A folding load plate on a hand truck hinges by 90 degrees on one rod through both uprights, which have 12.8 mm holes, inner faces 337 mm apart and outer faces 393 mm apart. The plate's two cheeks lie 157.4 to 166.9 mm from the truck's middle and turn on the rod in bushes of 12.8 mm bore; an 80 kg load presses each with about 2.2 kN, and the lowered handle also comes to rest on the rod inside the uprights. A wheel turns in front of each end of the rod, its rim 5.5 mm outside the upright. It works in rain, must come out for repair without squeezing the uprights, and is needed 1,500 times a year.

The bushes and holes suit 12.7 mm bar. What remains open is whether a light alloy is strong enough, and how the ends are held.

Taking the upright's wall as 2.5 mm, each cheek is centred 7.6 mm from the middle of it. Bending is then 2.2 kN × 7.6 mm = 16.7 N m, or 83 MPa in the solid section. 6061-T6 carries that with a good margin and doesn't rust, so the rod is cut from plain bright bar.

It is 394 mm long, 1 mm more than the uprights measure outside. The M5 screw in each end therefore clamps its washer on the rod and not on the hollow upright, and the washer keeps the rod in place. With a 1.2 mm washer and a 2.75 mm button head the end stands out 4.5 mm, which clears the wheel by 1 mm; a cap screw's 5 mm head would hit it. For repair both wheels come off first, since each rim covers the screw behind it. Then one screw and its washer are taken out, and the rod is drawn out on the other side. The threads are 12 mm deep. A 0.5 mm chamfer at both ends leads the rod through four walls and two bushes.

CAD program (build123d, mm):

```python
"""Toe rod. Through both uprights and the toe beam, with an M5 screw in each end"""

from math import radians, tan
from build123d import *

SIDES = RIGHT, LEFT = -1, 1
LEAD = 0.5  # lead-in chamfers
UPRIGHT_X = 182.5
UPRIGHT_W = 28
TOE_ROD_D = 12.7
TOE_ROD_THREAD = 12


def rounded(corners):
    """Face through corners (x, y) or (x, y, radius)."""
    face = Face(Wire.make_polygon([c[:2] for c in corners]))
    for c in corners:
        if len(c) > 2:
            face = face.fillet_2d(c[2], [face.vertices().sort_by_distance(c[:2])[0]])
    return face if face.normal_at().Z > 0 else -face


def turned(profile):
    """Solid about z from (diameter, z) or (diameter, z, radius) corners."""
    return Solid.revolve(Plane.XZ * rounded([(c[0] / 2, *c[1:]) for c in profile]), 360, Axis.Z)


def pin_profile(d, start, end, middle=(), edge=LEAD):
    return [(0, start), (d - 2 * edge, start), (d, start + edge), *middle, (d, end - edge), (d - 2 * edge, end), (0, end)]


def drilled(at, along, d, depth, point_angle=None):
    """The room that a drill takes; depth counts to the end of the full diameter."""
    tip = d / 2 / tan(radians(point_angle / 2)) if point_angle else 0
    return Plane(at, z_dir=along) * turned([(0, 0), (d, 0), (d, depth), (0, depth + tip)])


def revolved(profile, cuts=()):
    """A turned piece with what is drilled or milled in it afterwards."""
    with BuildPart() as piece:
        add(turned(profile))
        for cut in cuts:
            add(cut, mode=Mode.SUBTRACT)
    return piece.part


TOE_ROD_HALF = UPRIGHT_X + UPRIGHT_W / 2 + 0.5  # its screws seat on the rod, clear of the uprights

threads = [drilled((0, 0, s * TOE_ROD_HALF), (0, 0, -s), 5, TOE_ROD_THREAD) for s in SIDES]

result = revolved(pin_profile(TOE_ROD_D, -TOE_ROD_HALF, TOE_ROD_HALF), threads)
```
